- First gear on the small brushed motors of a robot vacuum: two wheel drives and one brush drive. One pinion must suit all three, so 300,000 a year are needed.
- Shaft: 2.3 mm, knurled, ending 6 mm from the motor's face. A boss on that face is 1.6 mm high.
- Mating wheels: module 0.5, 20°, profile shift −0.3, their teeth from 2.0 to 5.8 mm off the motor's face. One has 27 teeth at a centre distance of 9.75 mm, the other 40 at 13 mm.
- Speed up to 9,000 rpm. Torque up to 33 mN m when the brush jams.
- Closed gear case with a little grease; it should run quietly.

Both centre distances give the same answer: 9.75 × 2 / 0.5 − 27 = 12 teeth, and 13 × 2 / 0.5 − 40 = 12. At 20° a gear of 12 teeth is undercut unless its profile is shifted by about 0.298. I use +0.3, which also balances the wheels' −0.3 and keeps the centres standard.

Acetal runs quietly with little grease and moulds to size in one shot, with a pin gate on the end face. In a jam the tooth force is 33/3 = 11 N. On 3.8 mm of shared face that is about 19 MPa at the root, which acetal bears for a moment.

The teeth are 4.0 mm long, from 2 mm off the motor's face to the shaft's end, so they cover the wheel's full width. The bore is 2.24 mm, 0.06 under the shaft, and the knurl bites into it. Between bore and tooth root 1.4 mm remain to hold the press fit.

The model, in OpenSCAD:

```openscad
// Motor pinion. z = 0 is its end toward the motor, 2 mm off the motor's face.

$fn = 96;

PINION = 12;
FINE = 0.5;
SHIFT = 0.3;
GEAR_W = 3.8;
MOTOR_SHAFT = 2.3;
eps = 0.01;

function polar(r, angle) = r * [cos(angle), sin(angle)];

// Centre of the circle through three points.
function centre(a, b, c) =
    let (u = b - a, v = c - a)
    a + [v.y * (u * u) - u.y * (v * v), u.x * (v * v) - v.x * (u * u)] / (2 * cross(u, v));

// Points of the arc from a through b to c, for arcs under half a turn.
function arc(a, b, c, steps = 12) =
    let (
        o = centre(a, b, c),
        p = a - o,
        q = c - o,
        from = atan2(p.y, p.x),
        sweep = atan2(cross(p, q), p * q)
    )
    [for (i = [0 : steps]) o + polar(norm(p), from + sweep * i / steps)];

function inv(a) = tan(a) - a * PI / 180;

// A 20 degree spur gear with a tooth on +x, thinned for the backlash of moulded teeth.
module involute(teeth, pitch_module, shift) {
    pitch = teeth * pitch_module / 2;
    alpha = 20;
    base = pitch * cos(alpha);
    root = pitch - (1.25 - shift) * pitch_module;
    tip = pitch + (1 + shift) * pitch_module;
    start = max(base, root);
    middle = (start + tip) / 2;

    // Half the angle that a tooth spans at radius r.
    function half(r) = 180 / PI * ((PI / 2 + 2 * shift * tan(alpha) - 0.09) / teeth
        + inv(alpha) - inv(acos(min(base / r, 1))));

    polygon([
        for (k = [0 : teeth - 1])
            let (at = 360 * k / teeth)
            each concat(
                start > root ? [polar(root, at - half(start))] : [],
                arc(polar(start, at - half(start)),
                    polar(middle, at - half(middle)),
                    polar(tip, at - half(tip))),
                arc(polar(tip, at + half(tip)),
                    polar(middle, at + half(middle)),
                    polar(start, at + half(start))),
                start > root ? [polar(root, at + half(start))] : []
            )
    ]);
}

difference() {
    linear_extrude(GEAR_W + 0.2)
        involute(PINION, FINE, SHIFT);
    translate([0, 0, -eps])
        cylinder(d = MOTOR_SHAFT - 0.06, h = 5 + eps);
}
```
